A round driver board, 84.4 mm across, closes the back of a robot's joint drive. It needs a cap against knocks and stray cables: eight a robot, 400 a year.

From the board's centre:

- Four M2.5 screws stand on a 78 mm circle at 20, 160, 215 and 325°. They pass through cap and board.
- Three motor pins of 1.4 mm stand 1 mm out of the board on the same circle, at 70, 90 and 110°, and must not touch metal.
- Two sockets sit at x = ±10.5 on the -y side. They and the 11 mm cable tube in the middle must stay open, 40 mm wide in all.
- On four of the eight, a cable tie pad, 12 x 12, is bonded on at x = 10.5 or -10.5, y = 17.5.

Leave 2.5 mm free over the board. Other cables pass close behind, so stay within 5 mm in all.

The cap is a shallow lid with an irregular pocket, so I mill it from 6061. It is 4.5 mm high: a 1.5 mm lid over a 3 mm pocket, inside both height limits.

The motor pins decide the rim. Their outer edge lies at a radius of 39.7 mm and the board ends at 42.2. A rim of 1.5 mm puts the pocket's wall at 40.7, 1 mm clear of the pins. The screws stand on the same circle and need material under their heads, so the pocket leaves a round boss of 2.8 mm radius at each, blended into the rim.

A notch 45 mm wide runs in from the -y edge to 10.5 mm past the centre. It frees both sockets and the cable tube in one cut. It stops 1 mm short of the tie pad, which therefore bonds to the lid over its whole face.

CAD program (build123d, mm):

```python
"""Medium drive cap. z = 0 is the face that lies on the board, and +z points away from the drive."""

import math
from dataclasses import dataclass
from build123d import *

CLEARANCE = {2.5: 2.9, 3: 3.4, 4: 4.5, 5: 5.5, 6: 6.6, 8: 9.0}
COUNTERBORE = {3: 6.5, 4: 8.0, 5: 9.5, 6: 11.0}
BOARD_T = 1.6


@dataclass(frozen=True)
class Drive:
    """Heights here are in the drive's own frame, not the cap's: the housing's front face is z = 0, the output points to +z, and the wires leave toward +y."""
    name: str
    family: str  # sizes of one diameter share bearings, end shield, board and cap
    winding: str  # names the motor and its hub
    drum: float
    plate: float  # thickness of the link that it is screwed to
    mount: tuple  # screws into the ring gear: count, circle, thread, length
    flange: tuple  # screws into the hub of the planet carrier: count, circle, thread, length
    roller: tuple  # crossed-roller bearing: bore, outside, width
    seal: tuple  # stock lip seal of the slim G series: shaft, outside, width
    pilot: float  # the nose that holds the seal and centres the drive in its link
    gear: float  # length of the reducer
    motor: float  # length of the stator
    air_gap: float
    bore: float  # cable way
    rotor_bearing: str
    plug: tuple  # kind, offset of each socket from the middle, width of the notch in the cap
    suns: tuple  # pitch diameters of the sun gears of the two stages, which run in one ring
    rated: float
    peak: float
    grams: tuple  # stator, rotor, ring gear, carrier, sun, roller bearing
    grip: float = 5  # of a link under sunk screw heads
    shaft: str = ""  # names a longer output shaft, for a thicker link
    spread: tuple = ()  # degrees of the output screws to each side of the dowel, where an even circle would put some under the link's web

    mesh_d = property(lambda d: d.mount[1] - 2 * d.mount[2] - 1)  # pitch diameter of the ring gear
    ratio = property(lambda d: round(math.prod(1 + d.mesh_d / sun for sun in d.suns), 1))
    face = property(lambda d: d.plate + 1)  # the output face
    teeth = property(lambda d: d.gear - CHEEK - FIRST_STAGE - FIRST_CARRIER - 1)  # width of the output stage: under 360 MPa at the roots at peak torque
    hub = property(lambda d: d.roller[0] + 3)  # the collars that clamp the bearing's inner ring
    spigot = property(lambda d: d.bore + 6)
    pipe = property(lambda d: d.bore + 3)
    ring_d = property(lambda d: d.drum - 7)
    stator_d = property(lambda d: d.drum - 6)
    shield_d = property(lambda d: d.drum - 5)
    board_d = property(lambda d: d.drum - 5.6)
    rim_circle = property(lambda d: d.drum - 12)  # cap screws and phase pins
    wall_z = property(lambda d: BEARING_Z - d.roller[2])
    gear_z = property(lambda d: d.wall_z - d.gear)
    motor_z = property(lambda d: d.gear_z - 1 - d.motor)
    board_z = property(lambda d: d.motor_z - 7)
    end_z = property(lambda d: d.motor_z - 9)
    cap_z = property(lambda d: d.board_z - BOARD_T - CAP_H)


BEARING_Z = -4
CAP_H = 4.5
CAP_LID = 1.5
CHEEK = 3  # of the ring gear and of the carrier, behind the bearing; the output screws end before the planets begin
FIRST_STAGE = 6
FIRST_CARRIER = 2
CAP_SCREWS = (20, 160, 215, 325)
POWER_PLUG = "Mini-Fit 1x4"
LIMB = Drive("Limb drive", "Medium", "Medium", 90, 6, (6, 75, 4, 20), (6, 38, 4, 20), (50, 66, 8), (50, 58, 4), 63, 17, 16, 68, 8, "6802", (POWER_PLUG, 10.5, 45), (19, 19), 40, 90,
             (250, 115, 138, 238, 8, 80), grip=4)
CUT = Mode.SUBTRACT


def across(axis, at):
    """The sketch plane square to an axis: x shows (y, z), y shows (x, z), z shows (x, y)."""
    return {"x": Plane.YZ.offset(at), "y": Plane.XZ.offset(-at), "z": Plane.XY.offset(at)}[axis]


def outline(*corners):
    """A polygon sketch; a third number rounds that corner."""
    if sum(a[0] * b[1] - a[1] * b[0] for a, b in zip(corners, corners[1:] + corners[:1])) < 0:
        corners = corners[::-1]
    bends = []
    for before, corner, after in zip(corners[-1:] + corners[:-1], corners, corners[1:] + corners[:1]):
        tip = Vector(corner[:2])
        if len(corner) == 2:
            bends.append([tip])
            continue
        back, on = (Vector(before[:2]) - tip).normalized(), (Vector(after[:2]) - tip).normalized()
        half = math.radians(back.get_angle(on)) / 2
        reach = corner[2] / math.tan(half)
        bends.append([tip + back * reach, tip + (back + on).normalized() * corner[2] * (1 / math.sin(half) - 1), tip + on * reach])
    with BuildSketch(mode=Mode.PRIVATE) as sketch:
        with BuildLine():
            for bend, following in zip(bends, bends[1:] + bends[:1]):
                if len(bend) == 3:
                    ThreePointArc(*bend)
                if (following[0] - bend[-1]).length > 1e-6:
                    Line(bend[-1], following[0])
        make_face()
    return sketch.sketch


def lobed(radius, angles, circle, lobe, blend):
    """A disc with a round lobe at each angle, blended into its rim. Lobes on a smaller circle than the disc's are cut out of it."""
    centre = circle / 2
    reach = radius + math.copysign(blend, centre - radius)
    spread = math.degrees(math.acos((reach ** 2 + centre ** 2 - (lobe + blend) ** 2) / (2 * reach * centre)))
    with BuildSketch(mode=Mode.PRIVATE) as sketch:
        with BuildLine():
            for angle, following in zip(angles, [*angles[1:], angles[0] + 360]):
                middle, flanks = Vector(polar(centre, angle)), []
                for turn in (angle - spread, angle + spread):
                    pivot, rim = Vector(polar(reach, turn)), Vector(polar(radius, turn))
                    flanks.append(middle + (pivot - middle).normalized() * lobe)
                    ThreePointArc(rim, pivot + (rim + flanks[-1] - pivot * 2).normalized() * blend, flanks[-1])
                ThreePointArc(flanks[0], polar(centre + math.copysign(lobe, centre - radius), angle), flanks[1])
                ThreePointArc(*(polar(radius, turn) for turn in (angle + spread, (angle + following) / 2, following - spread)))
        make_face()
    return sketch.sketch


def oblong(u0, u1, v0, v1, radius=0):
    return outline(*((u, v, radius) if radius else (u, v) for u, v in ((u0, v0), (u1, v0), (u1, v1), (u0, v1))))


def pad(sketch, axis, start, end, mode=Mode.ADD):
    """Extrudes a sketch along an axis, from start to end."""
    way = {"x": (1, 0, 0), "y": (0, 1, 0), "z": (0, 0, 1)}[axis]
    return extrude(across(axis, min(start, end)) * sketch, abs(end - start), dir=way, mode=mode)


def spin(corners, place=Location(), mode=Mode.ADD):
    """Revolves a profile of (radius, height) about the z axis of a place."""
    plane = Plane(place)
    return revolve(place * (Plane.XZ * outline(*corners)), Axis(plane.origin, plane.z_dir), mode=mode)


def tube(bore, outside, z0, z1, place=Location(), mode=Mode.ADD):
    return spin([(bore / 2, z0), (outside / 2, z0), (outside / 2, z1), (bore / 2, z1)], place, mode)


def polar(radius, degrees):
    return radius * math.cos(math.radians(degrees)), radius * math.sin(math.radians(degrees))


def hole(places, diameter, depth, head=0.0, sunk=0.0):
    """Holes that go down from each place, with a counterbore if head is given."""
    profile = [(0, 0), (head / 2, 0), (head / 2, -sunk), (diameter / 2, -sunk)] if head else [(0, 0), (diameter / 2, 0)]
    sink(places, [*profile, (diameter / 2, -depth), (0, -depth)])


def screw_holes(places, thread, depth, sunk=0.0):
    hole(places, CLEARANCE[thread], depth, COUNTERBORE[thread] if sunk else 0, sunk)


def sink(places, profile):
    with BuildPart(mode=Mode.PRIVATE) as cutter:
        spin(profile)
    with Locations(*places):
        add(cutter.part, mode=CUT)


def cap_screws(d):
    return [Pos(*polar(d.rim_circle / 2, a)) for a in CAP_SCREWS]


d = LIMB

r, notch = d.board_d / 2, d.plug[2] / 2
with BuildPart() as part:
    tube(0, d.board_d, 0, CAP_H)
    pad(lobed(r - 1.5, CAP_SCREWS, d.rim_circle, 2.8, 3.5), "z", 0, CAP_H - CAP_LID, CUT)
    pad(oblong(-notch, notch, -r - 10, d.pipe / 2 + 5, 8), "z", 0, CAP_H, CUT)
    screw_holes([Pos(0, 0, CAP_H) * at for at in cap_screws(d)], 2.5, CAP_H)

result = part.part
```
